Up to 30 kg of ocean sensors ride on top of a towed vehicle, on a removable panel of 1.9 mm sheet that is flat for 56 mm either side of its centreline. This part lies on the panel and spreads their load. Datum is the panel's front edge, on the centreline. Thumb screws M5 come through at 19 back, ±46. Clamps 138 mm wide, with round ends and a flat foot of 80, stand at 132 and 240, each on two M6 screws at ±12 with a 10 mm screw head between them, 6 high, for which the panel has an 11 mm hole. A third clamp takes M6 screws 5 to starboard, at 559 and 577; a hose clip takes one 51 to starboard, at 305, and its flat base reaches 70 to starboard. Leads rise through grommets for 26 mm holes at 358 and 654. The panel's rear thumb screws, heads 13 mm across, sit at 686 and must stay free. Sea water; five a year.

Thin sheet would dish under each clamp, so a 3 mm plate doubles it where the instruments stand. The clamp screws go through both sheets and pull them together, and the plate needs no other fixing except the two front thumb screws.

It is 152 mm wide. The 138 mm clamps need less, as their feet of 80 mm lie within the panel's flat; the width gives the hose clip a flat seat out to 70 mm from the centreline, where the panel below has curved 1.4 mm away. It starts at the panel's front edge and stops at 674 mm, 5 mm ahead of the rear thumb screws' heads.

Every feature is a hole through a flat plate, so laser cutting makes it complete. Screw holes have normal clearance: 6.6 mm for M6 and 5.5 for M5. The clamps' middle screw heads, 6 mm high, pass through 11 mm holes in the plate and the panel, so the clamps sit flat. The corners have a 12 mm radius and the edges are broken, since people reach over them. The material is 316, for the sea.

The model, in FreeCAD:

```python
"""Instrument plate. x to port, y aft, z up from the panel; y = 0 lies 100 behind the panel's front edge."""

import FreeCAD as App
import Part
from FreeCAD import Vector

T3 = 3.04
T6 = 6.35
CLEAR = {3: 3.4, 4: 4.5, 5: 5.5, 6: 6.6, 8: 9, 10: 11}
FRONT = -100
REAR = 605
CLEAT_W = 25.4
CLEAT_YS = (FRONT + T6 + CLEAT_W / 2, REAR - T6 - CLEAT_W / 2)
TOP_SCREW_X = 46
TOP_SCREWS = [(s * TOP_SCREW_X, y) for y in CLEAT_YS for s in (-1, 1)]
PLATE_W = 152
PLATE_END = 574
CLAMP_YS = (32, 140)
BLOCK_Y = 468
BLOCK_SCREWS = [(-5, s * 9) for s in (-1, 1)]
CRADLE_SCREW_XS = (-12, 12)
DECK_BOLTS = [(x, y) for y in CLAMP_YS for x in CRADLE_SCREW_XS] + [(x, BLOCK_Y + y) for x, y in BLOCK_SCREWS]
DECK_HEADS = [(0, y) for y in CLAMP_YS]  # the heads of the lower clamp screws pass the deck
DECK_HOLES, DECK_HOLE = [(0, 258), (0, 554)], 26
CLIP_AT = (-51, 205)


def holes(d, points):
    return [Part.makeCylinder(d / 2, T3 + 2, Vector(x, y, -1)) for x, y in points]


plate = Part.makeBox(PLATE_W, PLATE_END - FRONT, T3, Vector(-PLATE_W / 2, FRONT, 0))
plate = plate.makeFillet(12, [e for e in plate.Edges if e.BoundBox.ZLength > T3 / 2])
for d, points in ((CLEAR[5], TOP_SCREWS[:2]), (CLEAR[6], [*DECK_BOLTS, CLIP_AT]), (11, DECK_HEADS), (DECK_HOLE, DECK_HOLES)):
    plate = plate.cut(holes(d, points))

result = plate
Part.show(result)
```
